This is one of four floor plates in a glazed machine cell. Technicians walk on it.

Datum: outer front left corner of the steel base frame, x to the right, y to the rear.

- Support: 76.2 mm wide rails along x = 0 and y = 0, and a cross member of the same width centred on y = 738. Nothing supports the right edge between them.
- The next plates begin beyond seams at x = 606 and y = 738.
- Glass is clamped against the outer faces of the rails, so nothing may stand out past them.
- Tapped M6 holes in the frame: (121, 38.1), (576, 38.1), (121, 718), (576, 718), (38.1, 156).
- Load: 1 kN from one foot, anywhere. No trip edges.
- Twelve a year, in a dry hall.

The free right edge is the worst place for a foot: it spans 624 mm from front rail to cross member. If a 300 mm strip carries 1 kN, 9.53 mm aluminium bends by about 3.4 mm at 34 MPa. A 5 mm plate would bend by about 23 mm.

The plate measures 605 x 737 mm. That leaves half of a 2 mm seam on each inner side and keeps the outer edges flush with the rails, clear of the glass.

Laser cutting gives the outline and five holes in one pass. The holes are then countersunk for M6 heads, 13.4 mm across, so nothing stands up underfoot. About 6 mm of metal stays under each countersink. The plate needs no bends or ribs.

CAD program (FreeCAD, mm):

```python
"""Front left deck. The origin is the middle of the cell, level with the frame's top; the frame's outer front left corner lies at (-961, -936, 0)."""

import FreeCAD as App
import Part
from FreeCAD import Vector

CLEAR = {3: 3.4, 4: 4.5, 5: 5.5, 6: 6.6, 8: 9, 10: 11, 12: 13.5}  # ISO 273, medium
SUNK_HEAD = {4: 9, 5: 11.2, 6: 13.4, 8: 17.9}  # ISO 10642

DECK_T, DECK_GAP = 9.53, 2
DECK_SEAM_X = -355
GUARD_W = 1940
GUARD_D = 1890
GLASS, PAD = 8, 1  # pane, the soft pad on each side of it
TUBE_W = 76.2
FRAME_X, FRAME_Y = GUARD_W / 2 - GLASS - PAD, GUARD_D / 2 - GLASS - PAD
RAIL_Y = FRAME_Y - TUBE_W / 2
DRUM_Y = -50
DRUM_BEAM = 148  # the two beams under the drum, from its middle
DECK_SEAM_Y = DRUM_Y - DRUM_BEAM


def countersunk(x, y, d):
    """A clearance hole through the deck, with a 90 degree countersink at its top."""
    r, head_r = CLEAR[d] / 2, SUNK_HEAD[d] / 2
    sink = head_r - r
    hole = Part.makeCylinder(r, DECK_T, Vector(x, y, 0))
    return hole.fuse(Part.makeCone(r, head_r, sink, Vector(x, y, DECK_T - sink)))


DECK_SCREWS = [*[(x, y) for x in (-840, DECK_SEAM_X - 30) for y in (-RAIL_Y, DECK_SEAM_Y - 20)],
               (-(FRAME_X - TUBE_W / 2), -780)]

x0, x1, y0, y1 = DECK_SEAM_X - DECK_GAP / 2, -FRAME_X, DECK_SEAM_Y - DECK_GAP / 2, -FRAME_Y
plate = Part.makeBox(x0 - x1, y0 - y1, DECK_T, Vector(x1, y1, 0))
for x, y in DECK_SCREWS:
    plate = plate.cut(countersunk(x, y, 6))

result = plate.removeSplitter()
Part.show(result)
```
